On a robot's swing drive a spur pinion sits on a keyed motor shaft. Something must keep it from creeping off.

Requirements, measured from the floor of the counterbore in the pinion's free end:
- the counterbore is 52 mm across and 20 mm deep, round a 42 mm shaft bore;
- the shaft ends 2 mm below that floor and has an M8 thread in its centre;
- an M8 x 20 cap screw with thread lock, tightened to only 3 kN, holds the part, and its head must stay inside the counterbore;
- the pinion must be held against the shaft's shoulder, not the screw against the shaft's end;
- straight teeth give no thrust, and the key takes the torque.

It runs in grease. 200 are needed a year.

The washer has to bridge the 42 mm bore and bear on the counterbore's floor. At 50 mm across it does so everywhere but over the keyway, and still drops into the 52 mm counterbore with 1 mm to spare on each side. Because the shaft ends 2 mm lower, the screw's pull goes into the pinion.

It is a plain disc of C45, turned from bar and drilled 9 mm for the M8 screw. At 5 mm thick, the flat-plate formula gives about 250 MPa at the hole's edge under 3 kN, which C45 bears. The screw then has 20 − 5 − 2 = 13 mm in the shaft, and its 8 mm head ends 7 mm inside the pinion's face. Both rims have a 0.8 mm chamfer, so the disc can go in either way round.

CAD program (build123d, mm):

```python
"""End washer."""

from collections import namedtuple
from math import radians, sin, tan
from build123d import *

LEAD_IN = 0.8
AIR_PORT = 13.16  # G1/4 to ISO 228
PITCH = {3: 0.5, 4: 0.7, 5: 0.8, 6: 1, 8: 1.25, 10: 1.5, 12: 1.75, AIR_PORT: 1.34, 16: 2, 20: 2.5, 24: 2, 30: 2, 33: 2, 40: 1.5, 50: 1.5, 58: 2, 60: 2, 70: 2}
CLEAR = {3: 3.4, 4: 4.5, 5: 5.5, 6: 6.6, 8: 9, 10: 11, 12: 13.5, 16: 17.5, 20: 22}
SIDE = Location(Plane.XZ)


def up(z, at=(0, 0)):
    """A place on a face that looks along +z."""
    return Pos(*at, z)


def outline(corners):
    """A face through corners (x, y) or (x, y, radius)."""
    points, edges, ends = [Vector(*c[:2]) for c in corners], [], []
    for k, corner in enumerate(corners):
        p, r = points[k], corner[2] if len(corner) > 2 else 0
        a, b = (points[k - 1] - p).normalized(), (points[(k + 1) % len(points)] - p).normalized()
        half = radians(a.get_angle(b)) / 2
        ends.append((p + a * r / tan(half), p + (a + b).normalized() * (r / sin(half) - r), p + b * r / tan(half)) if r else (p, None, p))
    for k, (start, middle, end) in enumerate(ends):
        edges += [Edge.make_line(ends[k - 1][2], start)] + ([Edge.make_three_point_arc(start, middle, end)] if middle is not None else [])
    face = Face(Wire(edges))
    return face if face.normal_at().Z > 0 else outline(corners[::-1])


def oblong(x0, x1, y0, y1, r=0):
    return [(x0, y0, r), (x1, y0, r), (x1, y1, r), (x0, y1, r)]


def prism(corners, z0, z1):
    with BuildPart() as p:
        extrude(up(z0) * outline(corners), z1 - z0)
    return p.part


def turned(profile):
    """A solid of revolution about z through corners (radius, z)."""
    with BuildPart() as p:
        revolve(SIDE * outline(profile), Axis.Z)
    return p.part


def stepped(outside, inside=(), start=0):
    """A lathe profile from steps (diameter, up to z) outside and inside, with a lead-in on every outer corner."""
    def wall(steps, way):
        points, z0 = [], start
        for k, (d, z1) in enumerate(steps):
            before, after = (d and (not 0 <= j < len(steps) or way * (d - steps[j][0]) > 4 * LEAD_IN) for j in (k - 1, k + 1))
            points += [(d / 2 - way * LEAD_IN, z0), (d / 2, z0 + LEAD_IN)] if before else [(d / 2, z0)]
            points += [(d / 2, z1 - LEAD_IN), (d / 2 - way * LEAD_IN, z1)] if after else [(d / 2, z1)]
            z0 = z1
        return points
    return wall(outside, 1) + (wall(inside, -1)[::-1] if inside else [(0, outside[-1][1]), (0, start)])


Cut = namedtuple("Cut", "kind name places d depth more")


def drilled(name, places, d, depth):
    return Cut("drill", name, places, d, depth, 0)


def machine(cuts):
    """Takes the features out of the part that is being built."""
    faces, holes = [], []
    for kind, _, places, d, depth, more in cuts:
        r = d / 2
        if kind == "flat":
            tool = prism(oblong(-r, r, -more / 2, more / 2, 10), 0, depth)
        elif kind == "slot":
            tool = prism(oblong(-r, r, -more / 2, more / 2), -depth, 0)
        elif kind == "face":
            tool = turned(oblong(more / 2, r, 0, depth))
        elif kind == "bore":
            tool = turned([(0, -more), (r + LEAD_IN, -more), (r, -more - LEAD_IN), (r, -depth), (0, -depth)])
        elif kind == "tap" and more:
            core = r - PITCH[d] / 2
            tool = turned([(0, 0), (r, 0), (r, -depth), (core, -depth), (core, -depth - more), (0, -depth - more)])
        else:
            tool = turned(oblong(0, r, -depth, 0))
        (faces if kind in ("flat", "face") else holes).extend(place * tool for place in places)
    for tools in filter(None, (faces, holes)):
        add(tools, mode=Mode.SUBTRACT)


END_WASHER_T = 5
END_WASHER, END_WASHER_CUTS = stepped([(50, END_WASHER_T)]), [drilled("screw", [up(END_WASHER_T)], CLEAR[8], END_WASHER_T)]
profile = END_WASHER
cuts = END_WASHER_CUTS

with BuildPart() as p:
    revolve(SIDE * outline(profile), Axis.Z)
    machine(cuts)

result = p.part
```
